Each flank of a tow tractor's welded chassis is one of these plates, the same piece left and right, 240 a year. From mid-vehicle at floor level (x, z in mm) it joins a battery bay (−300 to 130, 37 to 300), floor plates (z 155 to 161), a drive bridge (265 to 595, 200 to 255), a rib that brings in the front castors' load (617 to 622, 161 to 201) and a rim rail above z 398. Bumpers (top at z 160, rebated to 154 under the plate's ends) start at x ±602; end shells slope down outward from z 389 there. The battery pack passes at −290 to 120, 48 to 301. A latch at (189, 205) has a 48 cam pointing rearward; a hexagon key enters at (430, 334.5). M5 threads: (−468, 295), (335, 365), (−320, 100/340/384), (189, 384), (−520/−230/60, 354), (±616, 258), (±572, 70). M5 screws pass at (±560, 95/130). Load: half of 550 kg, at 2 g.

Many fixings at exact places, and loads in one plane, call for a flat plate: 5 mm S235, laser-cut, with the M5 threads tapped straight into it.

The sill runs to x = ±598, 4 mm short of the bumpers. Above z = 155 the plate reaches ±655 to carry the shell's screws and, at the front, the castors' rib. From z = 290 it is cut back to ±595, since at full height it would run into the sloping shell.

The battery window is 416 × 290 mm and leaves 3 mm beside the pack. Only 15 mm of plate remains below it, so the plate depends on the welded rail and bay; a 2 g knock gives an estimated 120 MPa with the rail, still to be tested. A window from x = 150 lets the latch's cam hook 9 mm behind its edge, and another passes the key. All windows have 10 mm corners.

The model, in CadQuery:

```python
"""Side plate."""

import cadquery as cq

SIDES = (-1, 1)
CLEAR = {3: 3.4, 4: 4.5, 5: 5.5, 6: 6.6, 8: 9, 10: 11, 12: 13.5}  # ISO 273 clearance holes


def grid(xs, ys):
    return [(x, y) for x in xs for y in ys]


HALF_L = 600
DECK_Z = 440
DECK_T = 2
RIM = 40
RIM_TOP = DECK_Z - DECK_T
RIM_LOW = RIM_TOP - RIM
PANEL_LOW = 25
PANEL_TOP = 390
SKIRT_SCREW_X = 572
SKIRT_SCREW_Z = 70
REAR_LATCH, DOOR_LATCH, FRONT_LATCH = (-468, 295), (189, 205), (335, 365)
MAGNETS, DOOR_PEGS = grid((-320,), (100, 340)), grid((-320, DOOR_LATCH[0]), (PANEL_TOP - 6,))  # a door hangs on its pegs
SIDE_T, SIDE_END, SIDE_KNEE, SIDE_SILL = 5, 655, 290, 598
SIDE_WINDOWS = [(-293, 123, 40, 330), (-570, -370, 185, 270), (150, 245, 190, 370), (375, 570, 285, 370)]
FLOOR_Z = 155
FLOOR_T = 6
FLOOR_TOP = FLOOR_Z + FLOOR_T
DUCT_Z = 354
DUCT_SCREWS = (-520, -230, 60)
NOSE_X = HALF_L + 2
NOSE_SCREW = (14, 97)
STRAP_SCREWS = grid((560,), (95, 130))


def at_y(y):
    """Sketch in x and z; extrudes toward -y."""
    return cq.Workplane("XZ", origin=(0, y, 0))


def outline(corners):
    """A polygon; a corner's third number is its radius."""
    body = at_y(SIDE_T).polyline([c[:2] for c in corners]).close().extrude(SIDE_T)
    for x, z, radius in corners:
        if radius:
            corner = cq.selectors.NearestToPointSelector((x, SIDE_T / 2, z))
            body = body.edges(corner).fillet(radius)
    return body


def shifted(points, x, y):
    return [(u + x, v + y) for u, v in points]


def ends(points):
    return [(side * x, z) for x, z in points for side in SIDES]


def make_side_plate():
    half = [
        (SIDE_SILL, PANEL_LOW, 8),
        (SIDE_SILL, FLOOR_Z, 3),
        (SIDE_END, FLOOR_Z, 0),
        (SIDE_END, SIDE_KNEE, 8),
        (HALF_L - 5, SIDE_KNEE + 60, 8),
        (HALF_L - 5, RIM_LOW, 0),
    ]
    plate = outline(half + [(-x, z, r) for x, z, r in half[::-1]])
    for x0, x1, z0, z1 in SIDE_WINDOWS:
        window = (
            at_y(SIDE_T)
            .center((x0 + x1) / 2, (z0 + z1) / 2)
            .rect(x1 - x0, z1 - z0)
            .extrude(SIDE_T)
            .edges("|Y")
            .fillet(10)
        )
        plate = plate.cut(window)
    tapped = [
        REAR_LATCH, FRONT_LATCH, *MAGNETS, *DOOR_PEGS, *grid(DUCT_SCREWS, (DUCT_Z,)),
        *ends(shifted([NOSE_SCREW], NOSE_X, FLOOR_TOP) + [(SKIRT_SCREW_X, SKIRT_SCREW_Z)]),
    ]
    plate = plate.cut(at_y(SIDE_T).pushPoints(tapped).circle(5 / 2).extrude(SIDE_T))
    return plate.cut(at_y(SIDE_T).pushPoints(ends(STRAP_SCREWS)).circle(CLEAR[5] / 2).extrude(SIDE_T))


result = make_side_plate()
```
